This is the outer cover of a pool cleaner that works in chlorinated water and dries in the sun; 30,000 a year. Measure from the pool floor under the hose swivel, y to the rear. It grips a brush ring (388 by 152 mm outside, a band 15.3 mm wide, its corners rounded to 45 mm behind and 77 mm in front, z 22 to 32) and covers a lower body that screws to it from below: 4.8 mm screws pass through at (±162, 30), from a seat at z 32.5, and others, which end at z 42, bite at (±154, -26.5), from z 28. Bumper feet stand on its ends, curved to radii of 1400 mm across and 500 mm along with the crest at z 56, y 30, and are also screwed at (±185, 50). Two rubber shaft blocks, tops at z 82, x ±106.5, y -7.5, must be held down. A 56 mm neck comes up at the centre, with a 61 mm shoulder at z 119.5; the swivel's flange sits at z 123.5. Bumper or shoulder may be pulled up with 100 N.

The cover lives in sun and chlorine, so I mould it in ASA, 2.8 mm thick, with the core standing in the dome. The ends are a low deck curved to suit the bumper's feet, and the dome rises only over the drive.

The 56.6 mm neck hole is smaller than the 61 mm shoulder below it. A pull on the swivel therefore bears on a ledge about 2 mm wide, in a seat 3.9 mm thick: 100 N on some 380 mm² is 0.3 MPa.

Ribs do the rest of the holding. Eight hook over both faces of the brush ring, 0.16 mm tighter than the ring is wide, and eight more back it along the straight sides. Two ribs over each shaft block end at z 81.7, so they squeeze the rubber by 0.3 mm. The front bosses reach down to z 28 and give their screws 14 mm of thread. Two 2.6 mm holes near the top let the air out when the head is flooded.

The model, in build123d:

```python
"""Shroud."""

import functools
import math
from build123d import *

DRAFT = 0.75
SLOPE = math.tan(math.radians(DRAFT))
CUT = Mode.SUBTRACT
WALL = 2.8
RIM_X, RIM_REAR, RIM_FRONT, RIM_Z = 197, 70, -88, 22
RIM_REAR_R, RIM_FRONT_R, RIM_EDGE_R = 26, 80, 3.6
DECK = dict(top=56, apex=30, across=1400, along=500)  # height, y of the crest, radii in x and in y
TOP_Z = 123.5
CROWN = dict(top=TOP_Z, apex=0, across=600, along=600)
DOME = [(30, 67, 145, 134, 98, -77), (80, 64.5, 139, 126, 95, -69.5), (128, 39, 125, 115, 91, -45)]
DOME_REAR_R, DOME_FRONT_R, DOME_BOW, DOME_EDGE_R, DOME_FOOT_R = 20, 19, 1.5, 11, 10
PANEL = [(48, 59, -72.6), (80, 70, -68), (112, 81, -56.9)]  # z, half width, y of the recess
PANEL_CORNER_R, PANEL_BLEND = 6, 2
NECK_D, SEAT_D, SEAT_UNDER_Z = 56, 64, 119.6
VENT_X, VENT_D = 51.5, 2.6
RING_SEATS = (30, 90)  # ribs that carry the brush ring
CLAWS = {"rear": (60,), "front": (-30, -65)}  # degrees round the corners at which ribs grip the brush ring
CLAW_T, CLAW_W, CLAW_L, RING_GRIP = 1.4, 3.2, 7, 0.16
RING_INSET = 3.1
RING_W = 15.3
RING_REAR_R = 48
RING_TOP = 32
SCREW_PILOT = 3.8
SCREW_CLEAR = 5.3
BOSS_D = 9.6
SHORT_SCREW = 25
REAR_SCREW, FRONT_SCREW, BUMPER_SCREW = (162, 30), (154, -26.5), (185, 50)
BODY_SCREW_Z = 17
BUMPER_SCREW_Z = 38
FRONT_SEAT = 28
AXIS_Y = -7.5
AXIS_Z = 75
SHAFT_D = 6
BODY_DECK = 32.5
POST_X = 106.5
BLOCK_W = 14
BLOCK_ABOVE = 7
BLOCK_SQUEEZE = 0.3


def drafted(rise):
    return abs(rise) * SLOPE


def pad(x, y, w, d, z0, z1, r=0.0, taper=1, mode=Mode.ADD):
    """A block that is w by d at z0 and narrows toward z1 by the draft (taper -1: it widens)."""
    ends = []
    for z, less in ((z0, 0), (z1, taper * drafted(z1 - z0))):
        with BuildSketch(Plane.XY.offset(z)) as end:
            with Locations((x, y)):
                RectangleRounded(w - 2 * less, d - 2 * less, max(r - less, 0.3)) if r else Rectangle(w - 2 * less, d - 2 * less)
        ends.append(end.sketch)
    return loft(ends, ruled=True, mode=mode)


def peg(x, y, d, z0, z1, taper=1, mode=Mode.ADD):
    """A round boss or hole that is d across at z0 and narrows toward z1 by the draft."""
    with BuildSketch(Plane((x, y, 0), (1, 0, 0), (0, -1, 0))) as half:
        Polygon((0, z0), (d / 2, z0), (d / 2 - taper * drafted(z1 - z0), z1), (0, z1), align=None)
    return revolve(half.sketch, Axis((x, y, 0), (0, 0, 1)), mode=mode)


def profile(points, plane=Plane.XZ):
    """A closed outline; a point with four numbers is an arc through the first two to the last two."""
    with BuildSketch(plane) as outline:
        with BuildLine():
            here = points[0]
            for p in [*points[1:], points[0]]:
                if len(p) == 4:
                    ThreePointArc(here, p[:2], p[2:])
                elif math.dist(here, p) > 1e-6:
                    Line(here, p)
                here = p[-2:]
        make_face()
    return outline.sketch


def oblong(z, x, rear, front, rear_r, front_r, inset=0.0):
    """The plan of the shroud's rim: tight corners behind, wide ones in front."""
    with BuildSketch(Plane.XY.offset(z)) as plan:
        with Locations((0, (rear + front) / 2)):
            Rectangle(2 * (x - inset), rear - front - 2 * inset)
        corners = plan.vertices().group_by(Axis.Y)
        fillet(corners[0], front_r - inset)
        fillet(plan.vertices().group_by(Axis.Y)[-1], rear_r - inset)
    return plan.sketch


def rim_plan(z, inset=0.0):
    return oblong(z, RIM_X, RIM_REAR, RIM_FRONT, RIM_REAR_R, RIM_FRONT_R, inset)


def both_sides(x, y):
    return [(-x, y), (x, y)]


@functools.cache
def vault(top, apex, across, along, wall=0.0):
    """All that lies under a doubly curved roof."""
    half, reach = RIM_X + 30, 150
    with BuildPart() as under:
        ribs = []
        for x in (-half, 0, half):
            crest = top - wall - x * x / (2 * across)
            eaves = crest - reach * reach / (2 * along)
            ribs.append(profile([(apex - reach, crest - 150), (apex + reach, crest - 150), (apex + reach, eaves), (apex, crest, apex - reach, eaves)], Plane.YZ.offset(x)))
        loft(ribs)
    return under.part


def dome_plan(z, rear, rear_x, mid_x, front_x, front, wall):
    rear, rear_x, mid_x, front_x, front = rear - wall, rear_x - wall, mid_x - wall, front_x - 0.6 * wall, front + wall
    with BuildSketch(Plane.XY.offset(z)) as plan:
        add(profile([(-rear_x, rear), (-mid_x, AXIS_Y, -front_x, front), (0, front - DOME_BOW, front_x, front), (mid_x, AXIS_Y, rear_x, rear)], Plane.XY))
        fillet(plan.vertices().group_by(Axis.Y)[0], DOME_FRONT_R - wall)
        fillet(plan.vertices().group_by(Axis.Y)[-1], DOME_REAR_R - wall)
    return plan.sketch


def panel_recess(wall):
    """The recessed front panel, which runs out into the dome's brow."""
    (z0, x0, y0), (z1, _, y1), (z2, x2, y2) = PANEL
    with BuildPart() as recess:
        with BuildSketch(Plane.XZ.offset(-y2 - 10)) as front:
            Polygon((-x0 - wall, z0 - wall), (x0 + wall, z0 - wall), (x2 + wall, z2 + 1), (-x2 - wall, z2 + 1), align=None)
            fillet(front.vertices().group_by(Axis.Y)[0], PANEL_CORNER_R + wall)
        extrude(amount=60)
        back = profile([(y0 - 40, z0 - 5), (y0 - 0.4 + wall, z0 - 5), (y1 + wall, z1, y2 + wall, z2), (y0 - 40, z2)], Plane.YZ)
        extrude(back, RIM_X, both=True, mode=Mode.INTERSECT)
        floor = recess.faces().sort_by(Axis.Y)[-1]
        fillet([e for e in floor.edges() if e.center().Z < z2 - 1], PANEL_BLEND + wall)
    return recess.part


@functools.cache
def shroud_skin(wall=0.0):
    """The shroud as one solid; with a wall, the room inside it."""
    with BuildPart() as skin:
        loft([dome_plan(*row, wall) for row in DOME])
        add(vault(**CROWN, wall=wall), mode=Mode.INTERSECT)
        fillet(skin.faces().sort_by(Axis.Z)[-1].edges(), DOME_EDGE_R - wall)
        add(vault(**DECK, wall=wall))
        deck = skin.faces().filter_by(lambda f: len(f.inner_wires()) == 1)[0]
        fillet(deck.inner_wires()[0].edges(), DOME_FOOT_R + wall)
        low = RIM_Z - wall
        loft([rim_plan(low, wall - drafted(wall)), rim_plan(TOP_Z + 5, wall + drafted(TOP_Z + 5 - RIM_Z))], ruled=True, mode=Mode.INTERSECT)
        bottom = skin.faces().sort_by(Axis.Z)[0]
        sides = skin.faces().filter_by(lambda f: abs(f.bounding_box().min.Z - low) < 0.01 and not f.is_same(bottom))
        fillet([e for f in sides for e in f.edges() if e.bounding_box().min.Z > RIM_Z + 1], RIM_EDGE_R - wall)
        add(panel_recess(wall), mode=CUT)
    return skin.part


def deck_height(x, y):
    return DECK["top"] - x * x / (2 * DECK["across"]) - (y - DECK["apex"]) ** 2 / (2 * DECK["along"])


def ring_rib(reach, top, claw):
    """A rib that sits on the brush ring and bites into its outer face; with a claw, into its inner face too. x points out from the rim."""
    lean, tip = drafted(RING_TOP - RIM_Z), RING_TOP - CLAW_L
    outer, inner = -RING_INSET - RING_GRIP / 2, RING_GRIP / 2 - RING_INSET - RING_W
    side = [(10, RIM_Z + 0.5), (outer + 0.6, RIM_Z + 0.5), (outer - drafted(2.5), RIM_Z + 2.5), (outer - lean, RING_TOP)]
    if claw:
        side += [(inner + lean, RING_TOP), (inner + drafted(tip + 1.5 - RIM_Z), tip + 1.5), (inner - 0.6, tip), (-reach, tip)]
    else:
        side += [(-reach, RING_TOP)]
    with BuildPart() as rib:
        pad(0, 0, 3 * reach + 20, CLAW_T - 0.2, RIM_Z, top, taper=-1)
        extrude(profile([*side, (-reach - drafted(top - RING_TOP), top), (10, top)]), 2 * CLAW_T, both=True, mode=Mode.INTERSECT)
    return rib.part


def claw_places():
    """On the right half of the brush ring's plan: the middle of its end, and round both corners."""
    corners = {"rear": (RIM_REAR - RING_REAR_R, RING_REAR_R), "front": (RIM_FRONT + RIM_FRONT_R, RIM_FRONT_R)}
    return [Location((RIM_X, (corners["rear"][0] + corners["front"][0]) / 2)),
            *(Location((RIM_X - r, y), angle) * Location((r, 0)) for name, (y, r) in corners.items() for angle in CLAWS[name])]


seat, claw = ring_rib(RING_INSET + 2.5, DECK["top"] + 14, False), ring_rib(RING_INSET + RING_W + CLAW_W, DECK["top"], True)
ribs = [*(Location((x, y), angle) * seat for x in RING_SEATS for y, angle in ((RIM_REAR, 90), (RIM_FRONT, -90))), *(place * claw for place in claw_places())]
with BuildPart() as inside:
    add(shroud_skin(WALL))
    # The brush ring is pressed in between these ribs
    add([*ribs, *(rib.mirror(Plane.YZ) for rib in ribs)], mode=CUT)
    # Ribs that hold the shaft blocks down
    for x, y in (*both_sides(POST_X + BLOCK_W / 2 + 1, AXIS_Y - SHAFT_D / 2), *both_sides(POST_X + BLOCK_W / 2 + 1, AXIS_Y + SHAFT_D / 2)):
        pad(x, y, 2 * BLOCK_W, 1.1, AXIS_Z + BLOCK_ABOVE - BLOCK_SQUEEZE, TOP_Z, taper=-1, mode=CUT)
    # Bosses for the lower body and pads for the bumper's screws
    for screw, seat in ((REAR_SCREW, BODY_DECK), (FRONT_SCREW, FRONT_SEAT)):
        for x, y in both_sides(*screw):
            peg(x, y, BOSS_D, seat, DECK["top"], taper=-1, mode=CUT)
    for x, y in both_sides(*BUMPER_SCREW):
        peg(x, y, BOSS_D + 1, BUMPER_SCREW_Z, DECK["top"], taper=-1, mode=CUT)
    peg(0, 0, SEAT_D, SEAT_UNDER_Z, TOP_Z, taper=-1, mode=CUT)
with BuildPart() as shroud:
    add(shroud_skin())
    peg(0, 0, SEAT_D, TOP_Z - 2, TOP_Z)
    add(inside.part, mode=CUT)
    peg(0, 0, NECK_D + 0.6, SEAT_UNDER_Z - 1, TOP_Z + 1, mode=CUT)
    for x, y in both_sides(VENT_X, 0):
        peg(x, y, VENT_D, TOP_Z - 8, TOP_Z, mode=CUT)
    for x, y in (*both_sides(*REAR_SCREW), *both_sides(*BUMPER_SCREW)):
        peg(x, y, SCREW_CLEAR + 0.2, BODY_DECK - 1, deck_height(x, y) + 2, mode=CUT)
    for x, y in both_sides(*FRONT_SCREW):
        peg(x, y, SCREW_PILOT + 0.2, FRONT_SEAT, BODY_SCREW_Z + SHORT_SCREW + 0.6, mode=CUT)

result = shroud.part
```
